The camera head on the robot's boom needs a cover that keeps rain off the camera and tilt motor and lifts away for service. Measure from the tilt axis: x forward, y left, z up.

It goes over a folded tray 160 mm wide outside, with its floor at z -25 from x -170 to 70 and a front that slopes up to x 119, z 20. The tray has M3 nuts in its sides at x -146, -64 and 20, z -8. The camera's lens axis is at y -40, z 47, looking forward through a 42 mm glass disc. The camera reaches z 68. A 0.41 kg lamp stands on top at x 72 on an M8 stud. When the head tilts, the lower rear corner must stay within 177 mm of the axis. 25 a year, outdoors, knocked now and then.

A box open at the bottom sheds rain and lifts straight off. It is one blank of 5052-H32, laser-cut, folded on four sides and painted white. Sealant closes the corner seams, which saves welding thin sheet.

At 1.5 mm the sheet is stiff enough for the lamp's foot and light for the tilt motor. Outside it is 296 × 163 × 98 mm, so its sides lie close against the 160 mm tray, without play, and its roof clears the camera by 3.5 mm. The rear wall is at x -174, which puts its lower corner 176 mm from the axis.

The front wall is only 50 mm deep and the sides are cut on a slant, to follow the tray's sloping front. A 32 mm lens hole leaves the glass a 5 mm rim to be glued on from inside. Six 3.8 mm holes take the M3 screws with some play, and one 9 mm hole takes the lamp.

The part in OpenSCAD (millimetres):

```openscad
// Head hood. Drawn lying on its roof: x from the tilt axis, y to the right, z down from the roof's outside, which is 73 above the tilt axis.

$fn = 96;
eps = 0.1;

SEAM_GAP = 0.5;  // between the walls of a folded box
HEAD_X = [-174, 122];  // the lower rear corner stays within 177 of the tilt axis
HEAD_HALF = 81.5;
HEAD_FLOOR = -25;
HEAD_TOP = 73;
HEAD_CHIN = [52, 48];
HOOD_T = 1.5;
HOOD_SCREWS = [-146, -64, 20];
HOOD_SCREW_Z = -8;
LENS_AT = [-40, 47];
LENS_HOLE = 32;
HEAD_LAMP_X = 72;
CLEAR_8 = 9;
SIDES = [1, -1];  // right, left, as the hood lies on its roof

height = HEAD_TOP - HEAD_FLOOR;
brow = height - HEAD_CHIN[1];

module block(x0, x1, y0, y1, z0, z1) {
    translate([x0, y0, z0]) cube([x1 - x0, y1 - y0, z1 - z0]);
}

// A plain hole into a face at z = 0 whose metal lies below.
module hole(d, depth) {
    translate([0, 0, -depth - eps]) cylinder(d = d, h = depth + 2 * eps);
}

// An upright area with its two lower corners rounded.
module round_bottom(x0, x1, y0, y1, radius) {
    hull() {
        for (x = [x0 + radius, x1 - radius])
            translate([x, y0 + radius]) circle(radius);
        translate([x0, y0 + radius]) square([x1 - x0, y1 - y0 - radius]);
    }
}

// Section of a sheet with both edges folded up.
module channel(x0, x1, top, thick) {
    difference() {
        round_bottom(x0, x1, 0, top, 2 * thick);
        round_bottom(x0 + thick, x1 - thick, thick, top + 1, thick);
    }
}

// A floor on z = 0 with its walls folded up. side_top: the side walls' upper corners [x, z] from front to rear;
// rear, front: heights of the end walls.
module folded_box(x0, x1, half, thick, side_top, rear, front) {
    bend = 2 * thick;
    relief = 3 * thick;
    flat0 = x0 + bend;
    flat1 = x1 - bend;
    wall = concat(
        [[flat0, bend], [flat1, bend], [flat1, relief], [x1, relief]],
        side_top,
        [[x0, relief], [flat0, relief]]
    );

    // floor with the bends of the end walls
    rotate([90, 0, 0])
        linear_extrude(2 * (half - bend), center = true)
            channel(x0, x1, 2 * relief, thick);

    // floor with the bends of the side walls
    translate([flat0, 0, 0]) rotate([90, 0, 90])
        linear_extrude(flat1 - flat0)
            channel(-half, half, 2 * relief, thick);

    for (s = SIDES)
        translate([0, s > 0 ? half : thick - half, 0]) rotate([90, 0, 0])
            linear_extrude(thick) polygon(wall);

    for (end = [[x0, rear], [x1 - thick, front]])
        block(end[0], end[0] + thick,
              thick + SEAM_GAP - half, half - thick - SEAM_GAP,
              relief, end[1]);
}

// a bead of sealant closes the corner seams and bend reliefs
difference() {
    folded_box(HEAD_X[0], HEAD_X[1], HEAD_HALF, HOOD_T,
               [[HEAD_X[1], brow], [HEAD_X[1] - HEAD_CHIN[0], height], [HEAD_X[0], height]],
               height, brow);

    for (s = SIDES, x = HOOD_SCREWS)
        translate([x, s * HEAD_HALF, HEAD_TOP - HOOD_SCREW_Z])
            rotate([-s * 90, 0, 0]) hole(3.8, HOOD_T);

    translate([HEAD_X[1], -LENS_AT[0], HEAD_TOP - LENS_AT[1]])
        rotate([0, 90, 0]) hole(LENS_HOLE, HOOD_T);

    translate([HEAD_LAMP_X, 0, HOOD_T]) hole(CLEAR_8, HOOD_T);
}
```
